- Cross wall between a wet work room and the electrics of a benchtop instrument. Datum: x from the middle, z from the bench, in mm; its front face is y = 455.
- Side walls at x = ±277: M4 screws at y = 471, z = 115 and 320. The lower ones also bond the sheet to earth, through their threads.
- A beam runs behind it from wall to wall: y = 460 to 550, z = 350 to 386.
- Five plates, 63 wide, z = 110 to 364, centred on x = −46, 17.5, 81, 144.5, 208: M4 at ±26, z = 116 and 358. The first two carry pumps of 1.2 kg, whose drives pass through at ±30.5, z = 141 to 346.
- Front: coil, M4 (−251 and −121, 290); connector, M3 (108 and 119, 379).
- Rear: driver, M4 (125.5 and 234.5, 165). Circuit boards, M3 patterns 82 × 122 about (−207, 225), 44 × 82 about (−120, 290) and (−120, 180), 82 × 44 about (130, 260).
- Foam seals a deck to it, z = 92 to 108.
- 60 a year.

Only 5 mm lie between the front plane and the beam, so the sheet can be 4 mm at most. I use all of it, in steel: M4 then has nearly six turns of thread, and the plates and units are screwed straight into tapped holes.

The blank is laser-cut and folded twice, with a flange 24 mm deep along each wall for the side screws. These flanges would run into the beam, so both upper corners are cut away, 12 mm wide and down to z = 345, which clears the beam by 5 mm.

Both pumps share one opening of 126.5 × 226 mm. Their plates bear on 14 mm of sheet above and below it. A web between the drives could be only 2.5 mm wide. At the sides the plates don't lap the sheet at all: the opening ends where they end, at x = −77.5 and 49, and between the two plates 0.5 mm stays open. Liquid could run through to the electrics there, so I have these three upright joints sealed with a bead of neutral-cure silicone, drawn over their upper ends too, once all five plates are screwed on. Taking off any of the first three plates cuts the bead, and a new one must be drawn afterwards.

The boards sit on pressed-in standoffs in 4.2 mm holes, flush with the front. One of these holes, (−248, 286), would lie 5 mm from the coil's M4 hole if that stood at (−251, 290), where the brief has it. That would leave 0.9 mm of steel between them, and pressing the standoff in would crush the thread. So I depart from the brief here: the coil's two holes are turned by 10° about the coil's centre, to (−250, 301.3) and (−122, 278.7), and the nearer one is 15 mm from the standoff. I ask the coil's designer to have it screwed on turned by the same 10°, clockwise as seen from the front; it is round, so its own shape stays as it is. The lower edge reaches down to z = 90, behind the whole height of the foam. The sheet is powder coated, with its tapped holes and the standoffs' holes masked: powder would clog the threads and keep the standoffs from going in, and could cut the sheet off from earth at the lower side screws.

The model, in CadQuery:

```python
"""Bulkhead."""

import cadquery as cq

SIDES = (-1, 1)
STANDOFF_HOLE = 4.2  # M3 self-clinching standoff
HALF = 280
WALL_T = 3
INNER = HALF - WALL_T
DEPTH = 630
PAN_TOP = 90
BULKHEAD, BULKHEAD_T, BULKHEAD_TOP = 455, 4, 385
WALL_TO_BULKHEAD = [(BULKHEAD + 16, z) for z in (115, 320)]
BAY_PITCH = 63.5
BAY_W = 63
BAY_BOTTOM = 110
BAY_TOP = 364
BAYS = [81 + BAY_PITCH * k for k in range(-2, 3)]
PUMPS = BAYS[:2]
BAY_SCREWS = [(s * 26, z) for s in SIDES for z in (BAY_BOTTOM + 6, BAY_TOP - 6)]
COIL_AT = (-186, 290)
COIL_SCREWS = [(s * 64, s * -11.3) for s in SIDES]  # 130 apart, and turned by 10 degrees to clear a standoff of the main board
TEE = (110, 388)
TEE_SCREWS = [(x, -9) for x in (-2, 9)]
X_BEAM_H = 35
X_BEAM_TOP = 385
DRIVE_BOARD, MAIN_BOARD, BOARD_INSET = (90, 52), (130, 90), 4
MAIN_PLACE = (-207, 225)
PUMP_BOARD_PLACES = [(-120, z) for z in (290, 180)]
X_BOARD_PLACE = (130, 260)
X_DRIVER_AT = (180, 165)
X_DRIVER_HOLES = [(s * 54.5, 0) for s in SIDES]


def shifted(points, by):
    return [(p[0] + by[0], p[1] + by[1]) for p in points]


def board_holes(size):
    return [(i * (size[0] / 2 - BOARD_INSET), j * (size[1] / 2 - BOARD_INSET)) for i in SIDES for j in SIDES]


# the main board and the pump boards stand upright, the X board lies along x
STANDOFFS = shifted(board_holes(MAIN_BOARD[::-1]), MAIN_PLACE)
for place in PUMP_BOARD_PLACES:
    STANDOFFS += shifted(board_holes(DRIVE_BOARD[::-1]), place)
STANDOFFS += shifted(board_holes(DRIVE_BOARD), X_BOARD_PLACE)


def cross_panel(y, bottom, top, t, screws, hole):
    """A panel between the side walls, with a flange turned back along each."""
    reach = max(p[0] for p in screws) + 8
    outside = (
        cq.Workplane("XY", origin=(0, y, bottom))
        .box(2 * INNER, reach - y, top - bottom, centered=(True, False, False))
        .edges("|Z and <Y")
        .fillet(2 * t)
    )
    inside = (
        cq.Workplane("XY", origin=(0, y + t, bottom))
        .box(2 * (INNER - t), reach - y - t, top - bottom, centered=(True, False, False))
        .edges("|Z and <Y")
        .fillet(t)
    )
    return (
        outside.cut(inside)
        .copyWorkplane(cq.Workplane("YZ", origin=(INNER, 0, 0)))
        .pushPoints(screws)
        .hole(hole, 2 * INNER)
    )


bulkhead = cross_panel(BULKHEAD, PAN_TOP, BULKHEAD_TOP, BULKHEAD_T, WALL_TO_BULKHEAD, 4)

# the X beam passes here
beam_bottom = X_BEAM_TOP - X_BEAM_H - 5
bulkhead = bulkhead.cut(
    cq.Workplane("XY", origin=(0, 0, beam_bottom))
    .pushPoints([(s * (INNER - 6), BULKHEAD) for s in SIDES])
    .box(12, DEPTH - BULKHEAD, BULKHEAD_TOP - beam_bottom, centered=(True, False, False))
)

# the pump plates don't lap its sides: their upright joints are sealed with silicone
bulkhead = bulkhead.cut(
    cq.Workplane("XY", origin=((PUMPS[0] + PUMPS[1]) / 2, BULKHEAD, BAY_BOTTOM + 14))
    .box(PUMPS[1] - PUMPS[0] + BAY_W, BULKHEAD_T, BAY_TOP - BAY_BOTTOM - 28, centered=(True, False, False))
    .edges("|Y")
    .fillet(3)
)

front = cq.Workplane("XZ", origin=(0, BULKHEAD, 0))
screw_holes = (
    [p for x in BAYS for p in shifted(BAY_SCREWS, (x, 0))]
    + shifted(COIL_SCREWS, COIL_AT)
    + shifted(X_DRIVER_HOLES, X_DRIVER_AT)
)
bulkhead = bulkhead.copyWorkplane(front).pushPoints(screw_holes).hole(4, BULKHEAD_T)
bulkhead = bulkhead.copyWorkplane(front).pushPoints(shifted(TEE_SCREWS, TEE)).hole(3, BULKHEAD_T)
bulkhead = bulkhead.copyWorkplane(front).pushPoints(STANDOFFS).hole(STANDOFF_HOLE, BULKHEAD_T)

result = bulkhead
```
